Close the gear case that drives a robot vacuum's main brush, and hold the outer ends of its shafts. Measure from the motor's axis along the gear line, and outward from the case's mouth.

The case is glass-filled nylon with 1.7 mm walls; outside, its mouth is two arcs, radius 15 about the motor and 12.3 about the brush axis at 46.2, joined by tangents. Screw bosses stand at (-16.6, 0) and (39, ±15) for 2.2 screws. Two fixed 2 mm pins, at 14 and 28.6, reach 3.3 out of the mouth; the gears on them end 0.5 and 0.7 inside it and need a gap of 0.2 to the cover. The nylon brush gear's 3.88 mm stub, at 46.2, reaches 3.8 out and turns at 1,300 rpm; its teeth see 25 N at worst, about half of it on this end. A wheel well leaves 8 mm outside the mouth, but at the brush axis the edge of the floor's opening leaves only 6.5. Hair and dust are everywhere out there, and the case is greased. Yearly need: 50,000.

What matters is that three shafts keep their centres, so the cover is the same glass-filled nylon as the case and moves with it. It is a 2 mm plate. Two short rims, 0.07 mm clear of the case's inner wall, set it in place before the three screws go in.

The pins end in blind seats 2.06 mm across, with small bosses outside to make up the depth. Inside, bosses 0.3 and 0.5 mm high leave the gears their 0.2 mm. For the stub I press in a 4 x 8 x 4 sintered bush, because nylon alone would wear at this speed. It sees 13 N over 4 × 4 mm, 0.8 MPa at 0.27 m/s, which is light duty.

The bush's boss is closed at its outer end, at least 1.1 mm thick, so hair can't reach the stub and grease stays in. It stands 5.7 mm out from the mouth, inside the 6.5 mm allowed there.

The part in OpenSCAD (millimetres):

```openscad
// Roller gear cover. The origin is on the motor's axis, 13.5 inside the case's mouth; x runs toward the brush axis, and outward is -z.

$fn = 96;
eps = 0.01;

DRAFT = 1;
RIB_DRAFT = 0.6;
THIN = 2;
SMALL_CLEAR = 2.6;
SMALL_BOSS = 4.6;
PIN_D = 2;
STAGE = 14;  // centre distance of 12 and 44 teeth
BUSH_GRIP = 0.06;
ROLLER_BUSH = [4, 8, 4];
ROLLER_TRAIN = [STAGE, 28.6, 46.2];
HEAD_CASE_DEEP = 13.5;
HEAD_CASE_R = [15, 12.3];
HEAD_CASE_SCREWS = [[-16.6, 0], [39, -15], [39, 15]];

face = -HEAD_CASE_DEEP;
back = face - THIN;
first = ROLLER_TRAIN[0];
second = ROLLER_TRAIN[1];
last = ROLLER_TRAIN[2];

// A round boss or core pin: d across at its tip, thicker toward its root, and carried straight on behind the root by sink.
module post(x, y, d, root, tip, draft = RIB_DRAFT, sink = 0) {
    high = abs(tip - root);
    r = d / 2 + high * tan(draft);
    translate([x, y, root])
        mirror([0, 0, tip < root ? 1 : 0]) {
            cylinder(h = high, r1 = r, r2 = d / 2);
            if (sink > 0)
                translate([0, 0, -sink]) cylinder(h = 2 * sink, r = d / 2);
            if (sink > 0)
                translate([0, 0, -sink]) cylinder(h = sink, r = r);
        }
}

module pin(x, y, d, z0, z1) {
    post(x, y, d, z0, z1, 0);
}

// A straight bore for a bush or a pin, with a lead-in at its mouth.
module seat(x, y, d, mouth, floor, lead_in = 0.4) {
    pin(x, y, d, mouth, floor);
    post(x, y, d, mouth, mouth - lead_in, 30, eps);
}

// The plate: two circles on the x axis and the tangents between them, true at the face and leaning in toward the back.
module plate() {
    lean = THIN * tan(DRAFT);
    hull() {
        post(0, 0, 2 * (HEAD_CASE_R[0] - lean), face, back, DRAFT);
        post(last, 0, 2 * (HEAD_CASE_R[1] - lean), face, back, DRAFT);
    }
}

// Part of a ring on the face, on the side that way points to.
module rim(x, r, way) {
    translate([x, 0, face - eps])
        linear_extrude(0.6 + eps)
            intersection() {
                difference() {
                    circle(d = 2 * r - 3.54);
                    circle(d = 2 * r - 6);
                }
                translate([16 * way, 0]) square([28, 60], center = true);
            }
}

difference() {
    union() {
        plate();
        for (p = HEAD_CASE_SCREWS)
            post(p[0], p[1], SMALL_BOSS + 1.2, face, back, DRAFT);

        post(first, 0, 4.4, face, face + 0.3, sink = eps);
        post(second, 0, 5, face, face + 0.5, sink = eps);
        for (x = [first, second])
            post(x, 0, 5.4, back, back - 2.4, sink = eps);
        post(last, 0, ROLLER_BUSH[1] + 3.6, back, face - ROLLER_BUSH[2] - 1.7, sink = eps);

        // pilot rims that set the cover in the case
        rim(0, HEAD_CASE_R[0], -1);
        rim(last, HEAD_CASE_R[1], 1);
    }

    seat(first, 0, PIN_D + 0.06, face + 0.3, back - 1.5);
    seat(second, 0, PIN_D + 0.06, face + 0.5, back - 1.5);
    seat(last, 0, ROLLER_BUSH[1] - BUSH_GRIP, face, face - ROLLER_BUSH[2]);

    // clears the gate's mark on the gear's stub
    post(last, 0, 2.2, face - ROLLER_BUSH[2], face - ROLLER_BUSH[2] - 0.6, 20, eps);

    for (p = HEAD_CASE_SCREWS)
        pin(p[0], p[1], SMALL_CLEAR, back - eps, face + eps);
}
```
